This pinion drives the output wheel of a servo. It turns on a fixed, hardened pin of Ø2.005 mm, in grease, at up to 1,190 rpm and with constant reversals.

Heights run upward from the top of the gear below it, on the same pin. The output wheel has 31 teeth of module 0.5, 20°, shift −0.4, and turns 10.5 mm away, from z 0.25 to 3.95. It is already in place when this pinion is lowered beside it. A separate wheel, Ø14.08 mm and 2 mm wide, has to sit on the pinion from z 4.3 to 6.3, and brings in 0.43 N·m at stall. The ceiling is at z 6.55. Together the tooth forces press the pinion onto its pin with 220 N. We need 7,000 a year.

The centres leave 11 teeth, which would be undercut without a shift of about 0.36; +0.4 also matches the wheel.

A hob cannot run out against a wheel twice as large, so the wheel is a separate piece. The pinion is hobbed along its whole length. For 2 mm its teeth are turned down from Ø6.9 to Ø5.7 mm, and this toothed stub keys into the wheel. The other 4.1 mm cover the output wheel's face. Their lower ends are chamfered by 0.15 mm to slide into mesh.

The bore is Ø2.025 mm, for 0.02 mm of play. Over its length the pressure is 220 / (2 × 6.2) = 18 MPa, which a greased, hardened bore can carry, so no bearing is needed. Hubs of Ø3.6 × 0.15 mm at both ends keep the teeth from rubbing. Case-hardened 16MnCr5 suits flanks and bore alike.

CAD program (CadQuery, mm):

```python
"""Pinion 3, drawn upside down: z = 0 here is the stub's face, at height 6.3 in the servo, and z runs downward there."""

import math
import cadquery as cq

CASE_W = 20
MESH_4 = (0.5, 11, 31, 0.4, 0.015)
PINION_THINNING = 0.01  # the rest of the mesh's 0.015 backlash comes off the output wheel
PRESSURE_ANGLE, ROOT_ROUND, TOOTH_LEAD = 20, 0.2, 0.15
TIP_CLEAR = 0.02  # the hob passes over the tips, which keep their turned diameter
WHEEL_3_W = 2
PINION_3_W = 4.1
HUB_D = 3.6
HUB_H = 0.15
LEAD_IN = 0.1
STUB_3_D = 5.7
RUN_BORE_D = 2.025
RUN_BORE_LEAD = 0.2


def pinion_of(mesh):
    """Module, teeth, shift, thinning."""
    return mesh[0], mesh[1], mesh[3], PINION_THINNING


def tip_d(gear):
    module, teeth, shift, _ = gear
    return module * (teeth + 2 + 2 * shift)


def polar(radius, angle):
    return radius * math.cos(angle), radius * math.sin(angle)


def tooth_outline(gear, outside):
    """Involute teeth with round roots, one on +x, cut off at the outside diameter."""
    module, teeth, shift, thinning = gear
    alpha, pitch = math.radians(PRESSURE_ANGLE), module * teeth / 2
    base, root, tip = pitch * math.cos(alpha), pitch - module * (1.25 - shift), outside / 2
    thick = module * (math.pi / 2 + 2 * shift * math.tan(alpha)) - thinning

    def half_angle(r):
        roll = math.acos(min(base / r, 1))
        return thick / (2 * pitch) + math.tan(alpha) - alpha - math.tan(roll) + roll

    foot = root + ROOT_ROUND * module
    radii = [foot + (tip - foot) * k / 4 for k in range(5)]
    step = 2 * math.pi / teeth
    outline = cq.Workplane("XY").moveTo(*polar(foot, -half_angle(foot)))
    for k in range(teeth):
        at = k * step
        rising = [polar(r, at - half_angle(r)) for r in radii]
        falling = [polar(r, at + half_angle(r)) for r in reversed(radii)]
        outline = (
            outline.spline(rising[1:], includeCurrent=True)
            .threePointArc(polar(tip, at), falling[0])
            .spline(falling[1:], includeCurrent=True)
            .threePointArc(polar(root, at + step / 2), polar(foot, at + step - half_angle(foot)))
        )
    return outline.close()


def turned(profile):
    """A solid of revolution about z, from (diameter, z) corners."""
    return (
        cq.Workplane("XZ")
        .polyline([(d / 2, z) for d, z in profile])
        .close()
        .revolve(360, (0, 0), (0, 1))
    )


def pinion_profile(gear, width, stub_d, stub_l):
    """The turned outside, from hub to hub; z = 0 is the stub's face. The teeth are chamfered where they slide into mesh."""
    tip, length = tip_d(gear), stub_l + width
    return [(HUB_D, -HUB_H), (HUB_D, 0), (stub_d - 2 * LEAD_IN, 0), (stub_d, LEAD_IN), (stub_d, stub_l), (tip, stub_l), (tip, length - TOOTH_LEAD),
            (tip - 2 * TOOTH_LEAD, length), (HUB_D, length), (HUB_D, length + HUB_H)]


def toothed(gear, profile):
    """A turned blank, hobbed from end to end."""
    teeth = tooth_outline(gear, tip_d(gear) + TIP_CLEAR).extrude(CASE_W, both=True)
    return turned(profile).intersect(teeth)


def bored_pinion(gear, *sizes):
    """Bored through, with a lead-in at the teeth's end."""
    profile = pinion_profile(gear, *sizes)
    foot, top = profile[0][1], profile[-1][1]
    return toothed(gear, [(RUN_BORE_D, foot), *profile, (RUN_BORE_D + 2 * RUN_BORE_LEAD, top), (RUN_BORE_D, top - RUN_BORE_LEAD)])


PINION_3 = (pinion_of(MESH_4), PINION_3_W, STUB_3_D, WHEEL_3_W)

result = bored_pinion(*PINION_3)
```
